A vacuum interrupter's arc chamber is closed on the fixed side by this shallow half. Measure from the closed contact faces toward the fixed end.

Requirements:
- Meet the deeper half at 15 mm. That half is 138 mm outside and offers a spigot 135.3 mm in diameter, 3.8 mm long, with a 133 mm bore.
- End at 44 mm in a neck of 93 mm outside diameter, which stands in a register 93.2 mm wide and 0.5 mm deep.
- Clear the fixed contact, 64 mm across, which reaches 32 mm, by at least 10 mm.
- Hold vacuum against 1 bar outside, and take arc vapour and heat.
- Come through a vacuum furnace near 800 °C with the joint still centred.
- 6,000 are needed a year.

Both ends are set by neighbours; the wall and the way between them are free. Oxygen-free copper suits the vacuum, conducts the arc's heat away and draws well. The piece is only 29 mm tall, so it is blanked and drawn, then bored at the seam.

The wall is 2.5 mm, giving the same 133 mm bore as the other half. The socket is 135.5 mm wide and 4 mm deep: 0.1 mm of play round the spigot and 0.2 mm beyond its end, so that the rims seat and not the spigot. This leaves 1.25 mm of wall outside the socket. The barrel runs straight for about 10 mm before its bend, so the socket lies wholly in straight wall.

The shoulder slopes from the barrel to the neck, with 5 mm on the tight side of each bend for drawing. The neck's 88 mm bore clears the contact by 12 mm.

CAD program (build123d, mm):

```python
"""Chamber lid."""

from build123d import *

CHAMBER_D, CHAMBER_R = 138, 5
CHAMBER_T = 2.5
BARREL_Z, SHOULDER_Z = 31, 37.5
NECK_Z, NECK_D = 44, 93
SEAM_X, SEAM_EDGE = 15, 0.3
REBATE_D, REBATE_L = CHAMBER_D - CHAMBER_T, 4
ON_BASE = (Align.CENTER, Align.CENTER, Align.MIN)


def drawn(outline, radii, t):
    """A drawn shell: its outer line from the hole to the rim, the radii there, and its thickness."""
    with BuildPart() as shell:
        with BuildSketch(Plane.XZ):
            with BuildLine():
                FilletPolyline(*outline, radius=radii)
                offset(amount=t, side=Side.RIGHT)
            make_face()
        revolve(axis=Axis.Z)
    return shell.part


def chamber_form(rim_z):
    outline = [(NECK_D / 2, NECK_Z), (NECK_D / 2, SHOULDER_Z), (CHAMBER_D / 2, BARREL_Z), (CHAMBER_D / 2, rim_z)]
    return outline, [CHAMBER_R, CHAMBER_R + CHAMBER_T], CHAMBER_T


with BuildPart() as lid:
    add(drawn(*chamber_form(SEAM_X)))
    chamfer(lid.edges().group_by(Axis.Z)[0].sort_by(SortBy.LENGTH)[-1], SEAM_EDGE)
    with Locations((0, 0, SEAM_X)):  # socket
        Cylinder(REBATE_D / 2, REBATE_L, align=ON_BASE, mode=Mode.SUBTRACT)

result = lid.part
```
